- Stiffens the back of the steel stand that carries an incubator's shaking drive. The flasks pull it round in all directions with 10 kg × 0.0127 m × (41.9 rad/s)² = 223 N, for up to a week.
- Datum: top of the base sheet, centre line, rear edge of the stand.
- Stand: a bridge of 4 mm steel, 464 mm wide and 156 mm high outside. Windows leave each leg 90 mm of width, which bends across its 4 mm when the stand sways sideways.
- The drive belt, 5 mm thick, passes at height 88, 50 mm to each side of the centre. Cable looms pass further out on both sides, the motor's leads near the centre at height 33.
- Two M5 screws that tighten the belt push forwards on this part at ±72, height 26.
- M4 screws come up through the base at ±72, 18 mm in front of the rear edge.
- The motor's mount can come within 4 mm behind that edge.
- Dry cabinet air. 400 a year.

Sideways the stand's legs are weak, so its back is closed with a sheet that works in its own plane.

- **Stiffness:** an upright between the windows is 26 mm wide and 3 mm thick: 3 × 26³ / 12 = 4,400 mm⁴. A leg has 90 × 4³ / 12 = 480 mm⁴.
- **Windows:** three of 120 × 116 mm. The belt passes the middle one with about 7 mm to spare at each side, with the motor's leads below it; the other looms pass the outer ones.
- **Uprights:** the inner two stand at ±73 mm, so the belt's tightening screws push on solid steel.
- **Outline:** 460 mm wide, 2 mm inside the stand's outer faces at the sides and top. That leaves half of the 4 mm edge as a ledge for the weld.
- **Foot:** 200 mm wide, turned forwards under the stand, away from the motor. Its holes are tapped M4, so nobody has to hold nuts in there.
- **Making:** S235, laser-cut with one bend, then zinc-plated together with the stand, so that the welds are covered too.

The part in CadQuery (millimetres):

```python
"""Stand brace. Closes the back of the stand against sway; belt and looms pass its windows.

Drawn from the middle of the cabinet's front, on the floor, with y to the rear:
the stand's rear edge is at y = 440, the top of the base sheet at z = 21.2.
"""

import math

import cadquery as cq


def both(v):
    return -v, v


BOTTOM_Z = 18
SKIN = 1.2
PAN_T = 2
PAN_Z = BOTTOM_Z + SKIN + PAN_T
DECK_Z = 177
AXIS_Y = 245
STAND_X = 232
STAND_Y = 195
BRACE_T = 3
BRACE_FOOT = (100, 30)
JACK_X = 72
BRACE_Y = AXIS_Y + STAND_Y + BRACE_T
BRACE_SCREWS = [(x, BRACE_Y - 21) for x in both(JACK_X)]

low, top, (half, foot) = PAN_Z + 2 * BRACE_T, DECK_Z - 2, BRACE_FOOT
sheet = cq.Workplane("XZ", origin=(0, BRACE_Y, (low + top) / 2))

windows = (
    sheet.rarray(2 * JACK_X + 2, 1, 3, 1)
    .rect(120, 116)
    .extrude(BRACE_T)
    .edges("|Y")
    .fillet(15)
)

bend_y = BRACE_Y - 2 * BRACE_T
outer, inner = 2 * BRACE_T * math.sqrt(0.5), BRACE_T * math.sqrt(0.5)
flange = (
    cq.Workplane("YZ")
    .moveTo(BRACE_Y - foot, PAN_Z)
    .lineTo(bend_y, PAN_Z)
    .threePointArc((bend_y + outer, low - outer), (BRACE_Y, low))
    .lineTo(BRACE_Y - BRACE_T, low)
    .threePointArc((bend_y + inner, low - inner), (bend_y, PAN_Z + BRACE_T))
    .lineTo(BRACE_Y - foot, PAN_Z + BRACE_T)
    .close()
    .extrude(half, both=True)
)

holes = (
    cq.Workplane("XY", origin=(0, 0, PAN_Z - PAN_T))
    .pushPoints(BRACE_SCREWS)
    .circle(4 / 2)
    .extrude(8)
)

brace = (
    sheet.rect(2 * STAND_X - 4, top - low)
    .extrude(BRACE_T)
    .edges("|Y")
    .fillet(7)
    .cut(windows)
    .union(flange)
    .cut(holes)
)

result = brace
```
